The right side of a robot's upper arm stays open for fitting motors and cables, and needs a removable cover. Measured from the shoulder axis along the arm, the opening runs from about 75 mm up to the arm's round end at 494 mm, and is about 108 mm wide. A web of the casting, flush with the rim, crosses it from about 205 to 237 mm. Its flat rim lies 46 mm right of the arm's middle at the shoulder and leans outward by 6° toward the elbow. The cover continues the casting's drafted flanks, and its outside lies 76 mm from the middle near the shoulder and 112 mm at the elbow. At the lower end of the opening the casting stands up to its full height again, along an arc of 100 mm radius centred 27 mm below the shoulder axis. A sponge gasket, stuck to the cover's rim, is to be squeezed from 2 to 1.35 mm. Coolant splashes it, and people lean on it. Each year 1,000 are made.

The cover must flow on from a curved casting and stay light, and 1,000 a year justify a mould. It is injection moulded in PC-ABS, which is tough enough to lean on and takes paint. An even 2.8 mm wall follows the outer shape, and the flanks already have the draft that the mould needs.

Ten M4 screws hold it, nine along the edge and one in the middle. Plastic creeps under a screw, and the gasket would lose its squeeze. Each screw therefore gets a 6 mm hole for a steel sleeve, which takes the clamping force and sets the 1.35 mm gap. At least 2 mm of plastic surrounds each sleeve.

The heads sit in 9 mm pockets. Along the edge these open sideways, so the mould needs no long, free-standing pins for them and coolant drains away; only the middle one, which stands on the web, is a closed well. Its hole lies inside the rim's gasket, so a foam washer of its own, 6 x 13 x 2 mm, goes round its sleeve under the cover and keeps the coolant out of the arm.

The lower end is cut to a hollow arc that follows the casting there with a gap of about 1 mm.

The part in CadQuery (millimetres):

```python
"""Arm right cover. Its rim lies on z = 0 with the outside up; y runs along the arm from the shoulder axis."""

import math
import cadquery as cq

HEAD = {3: 5.5, 4: 7, 5: 8.5, 6: 10, 8: 13, 10: 16}  # ISO 4762
DRAFT = 1.5
COVER_WALL = 2.8  # mouldings
COVER_GAP = 1.35
LIMITER = {3: (3.2, 4.5), 4: (4.3, 6)}  # steel sleeve round each cover screw, bore and outside: it takes the clamping force and sets the gap
COVER_GRIP, LIMITER_WALL = 4, 2  # its length, and the plastic round it

UPPER_ARM = 440
ARM_ROWS = (
    (0, -64, 60, -74, 70, 26, 32, 34, 40, 0),
    (50, -70, 50, -75, 69, 28, 34, 40, 44, 0),
    (100, -71, 42, -76, 67, 30, 36, 42, 44, 0),
    (150, -71, 38, -77, 66, 30, 36, 42, 44, 0),
    (188, -71, 36, -80, 69, 30, 36, 42, 44, 0),
    (210, -71, 36, -87, 82, 36, 40, 46, 46, 0),
    (232, -71, 37, -101, 103, 42, 46, 44, 50, 0),
    (258, -71, 39, -111, 114, 32, 40, 32, 40, 0),
    (294, -70, 41, -112, 115, 23, 28, 23, 30, 2),
    (360, -62, 45, -112, 115, 21, 26, 21, 26, 5),
    (UPPER_ARM, -54, 54, -112, 115, 21, 26, 21, 26, 6))
ARM_SEAM_TILT = 6
ARM_RIGHT_SEAM = cq.Location(cq.Plane((0, -46, 0), (1, 0, 0), (0, -1, 0))) * cq.Location((0, 0, 0), (1, 0, 0), ARM_SEAM_TILT)
ARM_RELIEF = (-27, 100)  # centre and radius of the arc in which the right cover ends
ARM_MIDDLE = -15
SCREW = 4


def on_seam(points):
    """Places on the seam, from x and z of the link and the angle toward the nearest edge."""
    return [cq.Location((x, z / math.cos(math.radians(ARM_SEAM_TILT)), 0), (0, 0, 1), angle) for x, z, angle in points]


ARM_RIGHT_SHUT = on_seam([(ARM_MIDDLE, 229, -90)])  # screw pockets that don't open to the edge
ARM_RIGHT_OPEN = on_seam([(-60, 110, 180), (30, 118, 0), (-57, 205, 180), (23, 205, 0), (-61, 272, 180), (27, 272, 0),
                          (-42, 453, 165), (10, 483, 77), (44, 436, -5)])


def section(station, back, front, right, left, right_a, right_y, left_a, left_y, lean):
    """A link's outline across its length: drafted flanks, round corners and flat sides."""
    half, slope, edges = (front - back) / 2, math.tan(math.radians(DRAFT)), []
    for y, corner_a, corner_y in ((right, right_a, -right_y), (left, left_a, left_y)):
        flank = half - slope * abs(y - corner_y)
        flat = max(flank - corner_a, 0.5)
        edges.append(cq.Edge.makeLine(cq.Vector(-flat, y, 0), cq.Vector(flat, y, 0)))
        for s in (1, -1):
            edges.append(cq.Edge.makeLine(cq.Vector(s * half, 0, 0), cq.Vector(s * flank, y - corner_y, 0)))
            edges.append(cq.Edge.makeBezier([
                cq.Vector(s * flank, y - corner_y, 0),
                cq.Vector(s * (flank - 0.55 * slope * abs(corner_y)), y - 0.45 * corner_y, 0),
                cq.Vector(s * (0.45 * flat + 0.55 * flank), y, 0),
                cq.Vector(s * flat, y, 0)]))
    return cq.Wire.assembleEdges(edges).moved(cq.Location((back + half, 0, station), (0, 1, 0), lean))


def even(rows, count):
    """Rows at even steps, on curves that pass through the given ones and never overshoot them."""
    spans = [math.hypot(b[0] - a[0], max(abs(v - u) for u, v in zip(a[1:5], b[1:5]))) for a, b in zip(rows, rows[1:])]
    rates = [[(v - u) / h for u, v in zip(a, b)] for a, b, h in zip(rows, rows[1:], spans)]
    slopes = [rates[0], *([2 * p * q / (p + q) if p * q > 0 else 0 for p, q in zip(a, b)] for a, b in zip(rates, rates[1:])), rates[-1]]
    out = []
    for i in range(count):
        s, k = i * sum(spans) / (count - 1), 0
        while k < len(spans) - 1 and s > spans[k]:
            s, k = s - spans[k], k + 1
        t, h = s / spans[k], spans[k]
        out.append([(1 + 2 * t) * (1 - t) ** 2 * a + t * (1 - t) ** 2 * h * p + t * t * (3 - 2 * t) * b + t * t * (t - 1) * h * q
                    for a, b, p, q in zip(rows[k], rows[k + 1], slopes[k], slopes[k + 1])])
    return out


def skin(rows, wall=0):
    """A link's outer body along z, or the room one wall inside it. Its round end turns about the middle of the last section."""
    rows, wires = even(rows, 3 * len(rows) + 1), []
    for k, row in enumerate(rows):
        a, b = rows[max(k - 1, 0)], rows[min(k + 1, len(rows) - 1)]
        sides = [row[i] + wall * min(math.hypot(1, (b[i] - a[i]) / (b[0] - a[0])), 2) * (1 if i % 2 else -1) for i in range(1, 5)]
        wires.append(section(row[0], *sides, *(max(r - wall, 3) for r in row[5:9]), row[9]))
    body = cq.Solid.makeLoft(wires)
    back, front = sides[:2]
    centre = cq.Vector(back + (front - back) / 2, 0, row[0])
    joint = cq.Location(centre, cq.Vector(0, 1, 0), row[9])
    front_room = cq.Solid.makeBox(200, 400, 2, cq.Vector(0, -200, -1)).moved(joint)
    half = cq.Face.makeFromWires(wires[-1]).intersect(front_room).Faces()[0]
    end = cq.Solid.revolve(half, 180, centre, centre + cq.Vector(0, -1, 0))
    return cq.Workplane(obj=body).union(cq.Workplane(obj=end))


def screw_pockets(d, floor):
    return (
        cq.Workplane("XY", origin=(0, 0, floor))
        .pushPoints(ARM_RIGHT_SHUT)
        .circle(d / 2)
        .pushPoints([place * cq.Location((8, 0, 0)) for place in ARM_RIGHT_OPEN])
        .slot2D(16 + d, d)
        .extrude(50, taper=-DRAFT)
    )


def cover_side(wall, width, floor):
    """The link's skin above the rim, or the room one wall inside it, less the screw pockets."""
    into_own = (ARM_RIGHT_SEAM * cq.Location((0, 0, COVER_GAP))).inverse
    radius = ARM_RELIEF[1] + 0.5 + wall
    relief = cq.Solid.makeCone(radius, radius + 1.5, 60, cq.Vector(0, ARM_RELIEF[0], -5 - COVER_GAP), cq.Vector(0, 0, 1))
    above_rim = cq.Workplane("XY", origin=(0, 250, 0)).box(400, 700, 100, centered=(True, True, False))
    return (
        cq.Workplane(obj=skin(ARM_ROWS, wall).val().moved(into_own))
        .cut(cq.Workplane(obj=relief))
        .intersect(above_rim)
        .cut(screw_pockets(width, floor))
    )


def largest(body):
    return cq.Workplane(obj=max(body.solids().vals(), key=lambda solid: solid.Volume()))


def make_cover():
    screws = ARM_RIGHT_SHUT + ARM_RIGHT_OPEN
    d, floor = HEAD[SCREW] + 2, COVER_GRIP - COVER_GAP
    sleeve = LIMITER[SCREW][1]

    # a full wall round each sleeve, however near the edge
    bosses = (
        cq.Workplane("XY")
        .pushPoints(screws)
        .circle(sleeve / 2 + LIMITER_WALL + floor * math.tan(math.radians(DRAFT)))
        .extrude(floor, taper=DRAFT)
    )
    outside = largest(cover_side(0, d, floor).union(bosses))
    hollow = largest(cover_side(COVER_WALL, d + 4, -1))
    holes = cq.Workplane("XY").pushPoints(screws).circle(sleeve / 2).extrude(COVER_GRIP, both=True)
    return outside.cut(hollow).cut(holes)


result = make_cover()
```
